- Two of these keep a hand press's ram straight as it moves down 27 mm.
- Datum: the top face of the ram's bar. Each pin stands on it, fixed in a 6 mm hole in the bar.
- With the ram raised, that face touches the underside of a fixed crown, 25 mm high. The pin slides there in two dry bushes with 7 mm bores, 10 long, one at each end of the hole.
- The pin must stay in both bushes over the whole stroke.
- Side load: 245 N a pin, acting 7.5 mm below the bar's top face when the ram is 26.3 mm down.
- Two strokes a badge, 100,000 badges, no grease.
- 3,000 pins a year.

Bending sets the material. The side load acts 26.3 + 7.5 = 33.8 mm below the lower bush, so the pin sees 245 × 33.8 / 33 mm³ ≈ 250 MPa at the bush's mouth. Alloy steel 42CrMo4, hardened to 50 HRC, carries that easily and gives the dry bushes a hard, smooth partner.

The pin is turned, hardened and then ground to 6.96 mm, 0.04 under the bushes.

Above the bar it is 61 mm long. At full stroke 27 + 25 = 52 mm are used, so 9 mm still stand out above the upper bush.

The lower end steps down to a spigot of 6.03 mm, 12 mm long, a press fit in the 6 mm hole. The step seats on the bar and sets the height. Chamfers of 0.5 mm at both ends lead the pin into bar and bushes.

CAD program (OpenSCAD, mm):

```openscad
// Guide pin.

$fn = 96;

RUN = 0.04;
TIGHT = 0.03;
LEAD = 0.5;
GUIDE_D = 7;
GUIDE_L = 61;
SPIGOT_D = 6;
SPIGOT_L = 12;

guide_r = (GUIDE_D - RUN) / 2;
spigot_r = (SPIGOT_D + TIGHT) / 2;

rotate_extrude()
    polygon([
        [0, -SPIGOT_L],
        [spigot_r - LEAD, -SPIGOT_L],
        [spigot_r, -SPIGOT_L + LEAD],
        [spigot_r, 0],
        [guide_r, 0],
        [guide_r, GUIDE_L - LEAD],
        [guide_r - LEAD, GUIDE_L],
        [0, GUIDE_L]
    ]);
```
